A carriage slides sideways under a bridge in a marking head, and a small cable chain follows it. Design what the chain lies on.

Datum: mid-travel, x right; y back from the carriage's rail; z = 0 at the bridge's underside.

The bridge offers M3 threads at x ±116, y 20.5, and 7 mm spacers go between, so the chain's bed is at z −7. A rail block hangs under each end of the bridge, from x ±118.8 outward, back to y 17.4 and down to z −10. The chain is 10 mm wide along y 29.5. Its fixed end takes two M2 screws, at x −101.5 and −96.

The carriage travels ±101 mm. Its neck is 10 mm wide and reaches back to y 21. Below z −13 it widens to 24 mm. A lead tied to the neck's back stands out to y 23.4. Nothing may touch carriage or lead.

Chain and leads weigh up to 1 N, at worst in mid-span. Dry, inside a cover. 400 a year.

This is a flat strip hung at both ends, so laser-cut stainless sheet does it without a bend. The bed is 10 mm wide, like the chain, and 239 mm long. At each end a 7 mm tab reaches forward to its screw. The tabs' inner edges are at x ±112.5, which leaves 6.5 mm to the neck at the end of travel, and the bed's front edge lies 3.5 mm behind the neck, 1.1 mm behind its lead. Each tab's outer front corner is rounded to 3 mm and so clears the rail block by 0.5 mm; a square corner would hit it.

Thickness is set by sag and thread. At 1.9 mm, 1 N in the middle of the 232 mm span bends it 1 × 232³ / (48 × 193,000 × 5.7) = 0.24 mm. A 1 mm sheet would go down about 1.6 mm. The M2 holes get nearly five turns, so the chain's end needs no nuts underneath. The strip's lower face is at z −8.9, still 4.1 mm above the wide part of the carriage. Holes are drilled and tapped in a jig after cutting.

The model, in OpenSCAD:

```openscad
// Large bench chain strip. x and y are the brief's; z = 0 lies 24 below the bridge's underside.

$fn = 96;
eps = 0.01;

CLEAR = 3.4;  // ISO 273 clearance hole for M3
OVERTRAVEL = 1;  // from the edge of the field to the stop
CHAIN_W = 10;
CHAIN_END_SCREWS = [2.5, 8];
CHAIN_END_M = 2;

// behind the carriage, under the Y belt
X_CHAIN_Y = 29.5;
X_CHAIN_Z = 17;
STRIP_T = 1.9;
STRIP_SCREW = [15, 20.5];
STRIP_TAB = 7;

LEDGE_X = -3;
field = 200;
reach = field / 2 + OVERTRAVEL;

middle = reach + STRIP_SCREW[0];
front = X_CHAIN_Y - CHAIN_W / 2;
rear = X_CHAIN_Y + CHAIN_W / 2;
inside = middle - STRIP_TAB / 2;
outside = middle + STRIP_TAB / 2;
tab_front = STRIP_SCREW[1] - STRIP_TAB / 2;

inner_r = 1.5;
tab_r = 3;
rear_r = 2;

module drilled(points, d) {
    for (p = points)
        translate([p[0], p[1], -eps])
            cylinder(d = d, h = STRIP_T + 2 * eps);
}

module bar() {
    hull() {
        for (side = [-1, 1])
            translate([side * (outside - rear_r), rear - rear_r])
                circle(rear_r);
        translate([-outside, front])
            square([2 * outside, CHAIN_W / 2]);
    }
}

module tab() {
    hull() {
        for (x = [inside + tab_r, outside - tab_r])
            translate([x, tab_front + tab_r])
                circle(tab_r);
        translate([inside, front])
            square([STRIP_TAB, CHAIN_W / 2]);
    }
}

module outline() {
    // rounds only the inner corners between bar and tabs
    offset(r = -inner_r) offset(delta = inner_r) {
        bar();
        tab();
        mirror([1, 0]) tab();
    }
}

module strip() {
    translate([0, 0, X_CHAIN_Z - STRIP_T])
        difference() {
            linear_extrude(STRIP_T) outline();
            drilled([for (x = [-middle, middle]) [x, STRIP_SCREW[1]]], CLEAR);
            drilled([for (x = CHAIN_END_SCREWS) [LEDGE_X - reach + x, X_CHAIN_Y]], CHAIN_END_M);
        }
}

strip();
```
